Two places on the conveyor drive need an end retainer, and I want one part for both.

First, the gearbox sits on the head shaft by a hollow sleeve, 45 mm outside and 28 mm in the bore. The sleeve's end stands 1 mm proud of the shaft's end. The retainer must pull the sleeve against the shaft's shoulder. The drive's guard is 33 mm away from the sleeve's end.

Second, the gearbox's torque arm hangs on a pin with an 18 mm end. The arm's eye is a slot, 18.4 mm wide and 20.4 mm high, and the arm ends 22 mm below the pin's axis. The arm must keep its 1 mm of float along the pin on each side, but may not come off.

Shaft and pin each have a central M10 thread in the end. Wash water drips here. Two per machine, 80 a year.

One plain disc can serve both ends if it overlaps the sleeve and the arm's slot, and stays inside the arm's outline. It is laser-cut from 5 mm stainless 304 and tumbled, which breaks the edges.

At 42 mm across it covers 7 mm of the sleeve all round. On the arm it covers the slot by about 11 mm above and below, and its lower edge stays 1 mm inside the arm's end.

The hole is 11 mm, for an M10 screw. On the shaft the disc bridges the 28 mm bore under the screw's pull, because the shaft ends 1 mm short; that is why it is thick plate and not a thin washer. On the pin it seats on the pin's own end, so the screw can be tight while the arm still floats.

The part in CadQuery (millimetres):

```python
"""Shaft washer."""

import cadquery as cq

CLEAR = {5: 5.5, 6: 6.6, 8: 9, 10: 11, 16: 17.5}  # ISO 273 clearance holes
WASHER_D = 42
WASHER_T = 5

bore = CLEAR[10]

result = cq.Workplane("XY").circle(WASHER_D / 2).circle(bore / 2).extrude(WASHER_T)
```
